At the end of a robot's hand, one ring must do two jobs: hold the fabric sleeve's hem, and stop the gripper's rotation at about 170° either way. Distances are from the wrist, along the hand.

- The fixed housing has a round seat for the hem, 32.7 mm across, from 186.5 to its end face at 193.5 mm. Two M2 threads in that face lie 14.3 mm from the axis, opposite each other.
- The hem is 0.8 mm thick and should be squeezed by a fifth.
- The gripper's neck, 20 mm across, turns in the middle. Its wider flange begins at 205 mm.
- A 3 mm steel pin on the gripper, also 14.3 mm from the axis, ends at 196 mm. In its middle position it lies a quarter turn from both threads.

The drive can push the pin with 0.6 Nm. No lubrication, and nothing for fingers to catch on. 50 a year.

A steel pin passes dry along this ring, and fabric is clamped under it, so I turn it from acetal, which slides well and needs no coating.

The recess for the hem is 34 mm across. Over the 32.7 mm seat that leaves 0.64 mm for 0.8 mm of knit, which is the fifth asked for. The ring is 38 mm outside, runs from 187 to 197 mm, and has chamfered edges. Its 20.6 mm hole clears the turning neck by 0.3 mm.

Pin and screws share the same radius. The pin runs in a groove 3.5 mm wide and 1.2 mm deep in the end face, with 0.2 mm under its tip. The countersinks go deep enough to put the screws' heads level with the groove's floor, so the pin passes over them.

The groove leaves a rib 1.5 mm thick at its narrowest, and that is the stop. A torque of 0.6 Nm pushes it with 42 N, about 8 MPa in shear.

The part in FreeCAD (millimetres):

```python
"""Cuff."""

import math

import FreeCAD as App
import Part
from FreeCAD import Vector

Z = Vector(0, 0, 1)
ROLL_RANGE = 170
CLEARANCE = {1.6: 1.8, 2: 2.4, 2.5: 2.9, 3: 3.4, 4: 4.5, 5: 5.5}
SUNK_HEAD = 2.24  # ISO 10642 head diameter over thread diameter
ROLL_END = 193.5
CUFF_X, CUFF_END, CUFF_D, HEM_R = 187, 197, 38, 17
NECK_D = 20
STOP_R = 14.3
STOP_GROOVE_W = 3.5
STOP_GROOVE_H = 1.2


def polar(r, angle, z=0):
    return Vector(r * math.cos(math.radians(angle)), r * math.sin(math.radians(angle)), z)


def half_section(*corners):
    """The section of a turned piece, from corners (r, z) or (r, z, chamfer)."""
    points = []
    for before, (r, z, *cut), after in zip(corners[-1:] + corners[:-1], corners, corners[1:] + corners[:1]):
        here = Vector(r, 0, z)
        if cut:
            points += [here + (Vector(c[0], 0, c[1]) - here).normalize() * cut[0] for c in (before, after)]
        else:
            points.append(here)
    return Part.Face(Part.makePolygon(points + points[:1]))


def arc_slot(r, half_angle, width, z):
    """A round-ended slot along an arc about the z axis, centred on +x."""
    inner, outer = r - width / 2, r + width / 2
    start, end = -half_angle, half_angle
    arcs = [
        Part.Arc(polar(outer, start, z), polar(outer, 0, z), polar(outer, end, z)),
        Part.Arc(polar(outer, end, z), polar(r, end, z) + polar(width / 2, end + 90), polar(inner, end, z)),
        Part.Arc(polar(inner, end, z), polar(inner, 0, z), polar(inner, start, z)),
        Part.Arc(polar(inner, start, z), polar(r, start, z) + polar(width / 2, start - 90), polar(outer, start, z)),
    ]
    return Part.Face(Part.Wire([arc.toShape() for arc in arcs]))


CUFF_SCREWS = [polar(STOP_R, angle) for angle in (90, 270)]
CUFF = half_section(
    (HEM_R, CUFF_X, 0.6),
    (CUFF_D / 2, CUFF_X, 0.6),
    (CUFF_D / 2, CUFF_END, 1.2),
    (NECK_D / 2 + 0.3, CUFF_END, 0.2),
    (NECK_D / 2 + 0.3, ROLL_END),
    (HEM_R, ROLL_END),
)
STOP_GROOVE = arc_slot(STOP_R, ROLL_RANGE, STOP_GROOVE_W, CUFF_END)  # the stop pin runs in it

cuff = CUFF.revolve(Vector(0, 0, 0), Z, 360)
cuff = cuff.cut(STOP_GROOVE.extrude(Z * -STOP_GROOVE_H))

hole_r = CLEARANCE[2] / 2
sink_r = SUNK_HEAD + STOP_GROOVE_H  # their heads lie under the stop groove
sink_depth = sink_r - hole_r
for spot in CUFF_SCREWS:
    cuff = cuff.cut(Part.makeCylinder(hole_r, CUFF_END - ROLL_END, spot + Z * ROLL_END))
    cuff = cuff.cut(Part.makeCone(hole_r, sink_r, sink_depth, spot + Z * (CUFF_END - sink_depth)))

result = cuff
Part.show(result)
```
